A boat's main circuit board hangs under the foredeck, where condensation and leaks may drip on it. It needs a housing, closed below by a separate flat lid. The datum is midway between four deck posts, at their lower ends.

- Posts: 6 mm diameter, 22 mm to either side and 12 mm fore and aft, for 2.9 mm tapping screws.
- Beside the posts, the deck comes down to 1.3 mm below the datum.
- Board: 76 x 60 x 1.6 mm, holes at 33.5 mm to either side and 25.5 mm fore and aft. Parts and plugs reach 17.2 mm below it; solder tails stick out above.
- Lid screws: one on the centreline 37.7 mm forward, two 25 mm to either side and 37.7 mm aft.
- Leads leave to both port and starboard.
- The board must come out from below.
- 20,000 a year.

Drips come from above, so the housing is an upside-down box: its closed side is the roof, and every opening is at the lower rim. It is an ABS moulding with 1.6 mm walls, 84.4 x 68.4 mm at the rim and 42 mm deep.

Four hollow legs, 11 mm long, meet the deck posts. Their screws go in from inside the box before the board does, and each screw hole is covered by its post, so the roof has no open hole.

The board screws to four pillars, with 8.2 mm above it for solder tails and about 1.5 mm round its edges. Below it are 30.6 mm to the rim. The tallest plug takes 17.2 mm, which leaves 13.4 mm for leads to turn. They leave through a notch in each side wall, 38 mm long and 9 mm high. Three ears on the rim take the lid's screws.

The model, in FreeCAD:

```python
"""Board box, drawn roof down: z = 0 is the roof's outer face, and z points down in the boat, y forward and x to port. The brief's datum is at z = -11, at the legs' ends."""

import FreeCAD as App
import Part
from FreeCAD import Vector
from math import radians, tan

THIN = 2.0  # rim with its ears, and the legs' end walls
PILOT = 2.3
BOSS_D = 6.0
BOX_W = 83.4
BOX_L = 67.4
BOX_H = 42
BOX_T = 1.6
BOX_LEG = 11
BOX_NOTCH_L, BOX_NOTCH_H, BOX_FOOT_D = 38, 9, 9.6
BOX_FEET = [(x, y) for x in (22, -22) for y in (12, -12)]
BOX_EARS = [(0, BOX_L / 2 + 4), (25, -BOX_L / 2 - 4), (-25, -BOX_L / 2 - 4)]
BOARD_Z = 9.8
BOARD_HOLES = [(x, y) for x in (33.5, -33.5) for y in (25.5, -25.5)]


def slope(angle):
    return tan(radians(angle))


def posts(spots, root, tip, d, draft=0.75):
    """Drafted round posts, d across at the tip."""
    wide = d / 2 + abs(tip - root) * slope(draft)
    return [
        Part.makeCone(wide, d / 2, abs(tip - root), Vector(x, y, root), Vector(0, 0, tip - root))
        for x, y in spots
    ]


def holes(spots, z0, z1, d):
    return [Part.makeCylinder(d / 2, z1 - z0, Vector(x, y, z0)) for x, y in spots]


def outline(width, length, corner, z):
    """Centred rectangle at height z, with round corners if corner is not 0."""
    x, y = width / 2 - corner, length / 2 - corner
    if not corner:
        return Part.makePolygon(
            [Vector(x, y, z), Vector(-x, y, z), Vector(-x, -y, z), Vector(x, -y, z), Vector(x, y, z)]
        )
    arcs = [
        Part.ArcOfCircle(
            Part.Circle(Vector(i * x, j * y, z), Vector(0, 0, 1), corner),
            radians(start),
            radians(start + 90),
        )
        for i, j, start in ((1, 1, 0), (-1, 1, 90), (-1, -1, 180), (1, -1, 270))
    ]
    edges = []
    for arc, following in zip(arcs, arcs[1:] + arcs[:1]):
        edges.append(arc.toShape())
        edges.append(Part.LineSegment(arc.EndPoint, following.StartPoint).toShape())
    return Part.Wire(edges)


def pad(width, length, root, tip, draft, corner=0):
    """Rectangular block that narrows from root to tip."""
    step = abs(tip - root) * slope(draft)
    end = outline(width - 2 * step, length - 2 * step, corner - step if corner else 0, tip)
    return Part.makeLoft([outline(width, length, corner, root), end], True, True)


def box_body(inset=0):
    body = pad(BOX_W - 2 * inset, BOX_L - 2 * inset, BOX_H, inset, 1, 5 - inset)
    bottom_edges = [e for e in body.Edges if e.CenterOfMass.z < inset + 0.1]
    return body.makeFillet(2.4 - inset, bottom_edges)


def box_notches():
    """Cable notches in both side walls."""
    return pad(BOX_W + 20, BOX_NOTCH_L, BOX_H, BOX_H - BOX_NOTCH_H, 5)


def box_rim():
    z = BOX_H - THIN
    rim = Part.Face(outline(BOX_W + 1, BOX_L + 1, 5.5, z)).extrude(Vector(0, 0, THIN))
    ears = []
    for x, y in BOX_EARS:
        ears.append(Part.makeBox(8, abs(y) / 2, THIN, Vector(x - 4, min(y / 2, y), z)))
        ears.append(Part.makeCylinder(4, THIN, Vector(x, y, z)))
    return rim.fuse(ears).removeSplitter()


def make_board_box():
    sole = -BOX_LEG
    box = box_body().fuse(box_rim()).removeSplitter()
    box = box.cut(box_body(BOX_T))
    box = box.cut(box_notches())
    box = box.fuse(posts(BOX_EARS, BOX_H - 1, BOX_H - 9, BOSS_D - 0.4)).removeSplitter()
    box = box.cut(holes(BOX_EARS, BOX_H - 9, BOX_H, PILOT))
    box = box.fuse(posts(BOARD_HOLES, 1, BOARD_Z, BOSS_D - 0.6)).removeSplitter()
    box = box.cut(posts(BOARD_HOLES, BOARD_Z, 1.2, PILOT - 0.1, 0.6))
    box = box.fuse(posts(BOX_FEET, BOX_T / 2, sole, BOX_FOOT_D)).removeSplitter()
    box = box.cut(posts(BOX_FEET, BOX_T, sole + THIN, BOX_FOOT_D - 2 * BOX_T))
    box = box.cut(holes(BOX_FEET, sole, sole + THIN, 3.2))
    return box.removeSplitter()


result = make_board_box()
Part.show(result)
```
